- Sits on a ball screw's journal and passes a lock nut's clamping force to the inner rings of two bearings.
- All positions are from the journal's shoulder.
- Journal: 12 mm diameter, 36 mm long; its last 14 mm are threaded M12 x 1.
- The bearings fill 0 to 16 mm. Their inner ring is 17.1 mm across at its face, and the outer ring starts just beyond.
- A fixed cap round the journal has a 22 mm hole and ends at 25.6 mm.
- The lock nut is 8 mm long and 22.2 mm across its corners.
- Axial load reaches 1,200 N, and the piece turns at up to 1,500 rpm.
- 20 a year.

The nut is too wide for the cap's hole, so the spacer's first task is to hold it outside. A length of 10 mm puts the nut's face at 26 mm, 0.4 mm beyond the cap. The nut then ends at 34 mm, still on the thread.

The outside diameter is 17 mm. That covers nearly the whole inner-ring face but stays off the outer ring, which stands still. It also leaves 2.5 mm to the cap's hole. The bore is 12.1 mm, free to slide over journal and thread.

The end area is π/4 x (17² - 12.1²) = 112 mm², and the spacer carries the nut's clamping force as well as the axial load. Even 5,000 N of clamping and the full 1,200 N together give only 6,200 / 112 = 55 MPa; plain S235 is ample. It is turned, drilled and parted off from bar; the parted end is then faced, and the piece is blackened. Turning suits it because the end faces must be parallel to within 0.01 mm, or the nut would tilt the bearings.

The model, in FreeCAD:

```python
"""Slide spacer. Its end on the bearings is at z = 0, which lies 16 mm from the journal's shoulder; z runs toward the lock nut."""

import FreeCAD as App
import Part
from FreeCAD import Vector

fixed = (12, 28, 8)  # bearing: bore, outside, width
SPACER_L = 10
SPACER_WALL = 2.5


def ring(inner_r, outer_r, z0, z1):
    base = Vector(0, 0, z0)
    outer = Part.makeCylinder(outer_r, z1 - z0, base)
    inner = Part.makeCylinder(inner_r, z1 - z0, base)
    return outer.cut(inner)


bore = fixed[0] + 0.1
d = fixed[0] + 2 * SPACER_WALL
length = SPACER_L

tube = ring(bore / 2, d / 2, 0, length)

result = tube
Part.show(result)
```
